One pull on this part must first free an incubator's door and then swing it open, and a push on it shuts the door, with an estimated 55 N. It turns on a 7.95 mm pin in an 18 mm channel at the door's edge, beside a 1.6 mm washer; from that pin, the latch's body ends 28 mm in front, the catch to be lifted pivots 24 mm above, with a flat underside 12 mm above the pin that reaches 26 mm forward, and must turn 19° for 15° of pull and, as the door shuts, up to 20° by itself with this part at rest, while the channel's floor lies 12 mm below and, from 1.6 mm in front of the pin backward, falls away at 15°. Up to 180 mm in front of the pin may be used; hands and 70% ethanol touch it daily, and production is 400 a year.

The handle is an angled lever, so that pulling the grip forward lifts the catch and then carries on as the pull that opens the door. It is profiled from aluminium 6061-T6, 16 mm thick to run in the channel beside the washer, with a reamed 8 mm bore.

An arm leads forward and the grip hangs from it, 118 mm long for a whole hand. The grip's back is 53 mm in front of the pin, which leaves 25 mm for fingers in front of the latch's body. Left sharp from profiling, the grip's long edges would dig into a hand that pulls and pushes there every day, so the edges of both faces are rounded to 2 mm, all round the outline. That leaves the arm 12 mm of flat width to lift the catch and to rest on the channel's floor.

The arm's top is flat at 12 mm, under the catch, and slopes down behind a rounded corner 18 mm in front of the pin. That corner does the lifting and turns the catch 19° in 15°. The slope leaves the catch room to turn 20° by itself.

The flat underside is the stop both ways: its front part rests on the channel's floor, and its 12 mm behind the pin meet the slope at 15°.

A 55 N push 88 mm below the arm bends the rounded 16 × 16 mm grip with 55 × 88 / 658 = 7 MPa.

The part in CadQuery (millimetres):

```python
"""Handle."""

import cadquery as cq

LEVER = [(-12, -12, 3), (53, -12, 8), (53, -130, 6), (69, -130, 6), (69, 12, 20), (18, 12, 10), (-12, 6, 3)]  # (forward, up, corner radius) from the axis of the handle's pin
LEVER_T = 16
LEVER_BORE = 8
EDGE_R = 2  # for the hand; the outline's convex corners must be larger


def plate(points, thickness):
    """A plate through (u, v, corner radius) points."""
    body = cq.Workplane("XY").polyline([p[:2] for p in points]).close().extrude(thickness)
    for u, v, r in points:
        if r:
            corner = cq.selectors.NearestToPointSelector((u, v, thickness / 2))
            body = body.edges("|Z").edges(corner).fillet(r)
    return body


result = (
    plate(LEVER, LEVER_T)
    .faces("|Z")
    .edges()
    .fillet(EDGE_R)
    .faces(">Z")
    .workplane(origin=(0, 0, 0))
    .hole(LEVER_BORE)
)
```
